Two long side members, 200 a year, carry a pallet on a warehouse dolly, and a rental depot must be able to replace a bent one. From the front end, four 60 mm square cross members butt against the inner side, centred at 30, 240, 1,380 and 1,970 mm, each with two M8 threads in its end, 15 mm off its centre both ways on one diagonal; castor plates support the member from below at 240 and 1,380 mm, and guide plates close both ends, 2,000 mm apart, with 9 mm holes 15 mm inward of the member's centreline and 15 mm above and below it. A pallet 1,980 mm long puts 2,160 N evenly on each member, and side guides are added along it.

So many things attach along this member that a slotted profile saves most of the machining. I use 60 x 60 mm 6063 bar with two 8 mm slots in each face, sawn to 2,000 mm.

Bending is greatest over the rear castors, where 610 mm of pallet overhangs: 1.09 N/mm x 610²/2 = 203 N m. With a section modulus of about 14 cm³, the stress is near 15 MPa.

At each cross member, two screws hold the joint, with their heads inside the rail's inner slots. A key reaches them through 8 mm holes drilled across the bar, so once its guides and plate screws are off, a rail slides out while the cross members stay on the other one.

The end guides use only the inner pair of cores. All four are tapped M8, 25 mm deep, at both ends, so one rail fits either side.

The model, in CadQuery:

```python
"""Dolly rail. It runs along z from its front end, and -y is up on the dolly.

DOLLY_AXLES and CROSS_Y count from a point 1020 mm ahead of that end.
"""

import cadquery as cq

SIDES = (1, -1)
PROFILE, SLOT_AT, SLOT_LIP, CORE_D = 60, 15, 2.1, 6.8
SLOT = [(4.1, 0), (4.1, SLOT_LIP), (8.25, SLOT_LIP), (8.25, 5.1), (4.3, 9)]  # half width, depth
DOLLY_FRONT = 1020
DOLLY_L = 2000
DOLLY_AXLES = (1260, 2400)
CROSS_Y = (DOLLY_FRONT + PROFILE / 2, *DOLLY_AXLES, DOLLY_FRONT + DOLLY_L - PROFILE / 2)


def slotted(side, slots):
    """The outline of a square profile with T-slots in each face."""
    face = [(1 - side / 2, -side / 2)]
    for at in slots:
        face += [(at - w, deep - side / 2) for w, deep in SLOT] + [(at + w, deep - side / 2) for w, deep in reversed(SLOT)]
    return quartered(face + [(side / 2 - 1, -side / 2)])


def quartered(points):
    return [(c * u - s * v, s * u + c * v) for c, s in ((1, 0), (0, 1), (-1, 0), (0, -1)) for u, v in points]


PROFILE_SECTION = slotted(PROFILE, [-SLOT_AT, SLOT_AT])
PROFILE_VOID = quartered([(-9, -13), (-8.5, -19.5), (-4.5, -23.5), (-4.5, -27.5), (4.5, -27.5), (4.5, -23.5), (8.5, -19.5), (9, -13)])
PROFILE_CORES = [(a * SLOT_AT, b * SLOT_AT) for a in SIDES for b in SIDES]
PROFILE_THREAD = 25
KEY_HOLE = 8
RAIL_HOLES = [(-k * SLOT_AT, y + k * SLOT_AT - DOLLY_FRONT) for y in CROSS_Y for k in SIDES]  # y, z

bar = (
    cq.Workplane("XY")
    .polyline(PROFILE_SECTION).close()
    .polyline(PROFILE_VOID).close()
    .pushPoints(PROFILE_CORES).circle(CORE_D / 2)
    .extrude(DOLLY_L)
)
for end in (">Z", "<Z"):
    bar = bar.faces(end).workplane(origin=(0, 0, 0)).pushPoints(PROFILE_CORES).hole(8, PROFILE_THREAD)

result = (
    bar.copyWorkplane(cq.Workplane("YZ", origin=(PROFILE / 2, 0, 0)))
    .pushPoints(RAIL_HOLES)
    .hole(KEY_HOLE, PROFILE + 1)  # for the hex key
)
```
